A servo used in rain and dust needs a seal between its housing and its bottom cover, 1,500 of them a year. Both rims measure 40 x 20 mm with 1 mm corner radii, and metal stops hold them 0.4 mm apart. Inside the joint stands a lip of 38.34 x 18.34 mm with 1.3 mm corners, which the seal has to go round. At the middle of one short side a soft grommet for the lead fills a 6 mm wide notch through both rims and seals there by itself. Grease from the gears may reach the joint, and the cover is taken off for repairs.

With only 0.8 mm between the lip and the outside, a groove for a cord would leave hardly any wall. A flat frame uses the whole width instead. Nitrile resists the grease.

The sheet is 0.5 mm thick. The stops close it to 0.4 mm, a squeeze of one fifth that does not depend on how hard the screws are tightened. The frame's inner edge clears the lip by 0.03 mm, so the lip holds this limp part in place while the cover goes on.

The frame is open for 6 mm at the lead's end. A strip across that gap would lie in the grommet's way. Laser cutting makes the narrow frame from sheet without a die, which suits a small run.

CAD program (CadQuery, mm):

```python
"""Bottom gasket."""

import cadquery as cq

LENGTH, WIDTH, CORNER_R = 40, 20, 1
GASKET_T = 0.5
LIP_INSET = 0.8
LIP_R = 1.3
BAY_X1 = 18.2
NECK_W = 6


def case_prism(inset=0, radius=CORNER_R):
    return (
        cq.Workplane("XY")
        .rect(LENGTH - 2 * inset, WIDTH - 2 * inset)
        .extrude(GASKET_T)
        .edges("|Z")
        .fillet(radius)
    )


cable_notch = (
    cq.Workplane("XY")
    .center(LENGTH / 2, 0)
    .rect(2 * (LENGTH / 2 - BAY_X1 + 1), NECK_W)
    .extrude(GASKET_T)
)

gasket = case_prism().cut(case_prism(LIP_INSET, LIP_R)).cut(cable_notch)

result = gasket
```
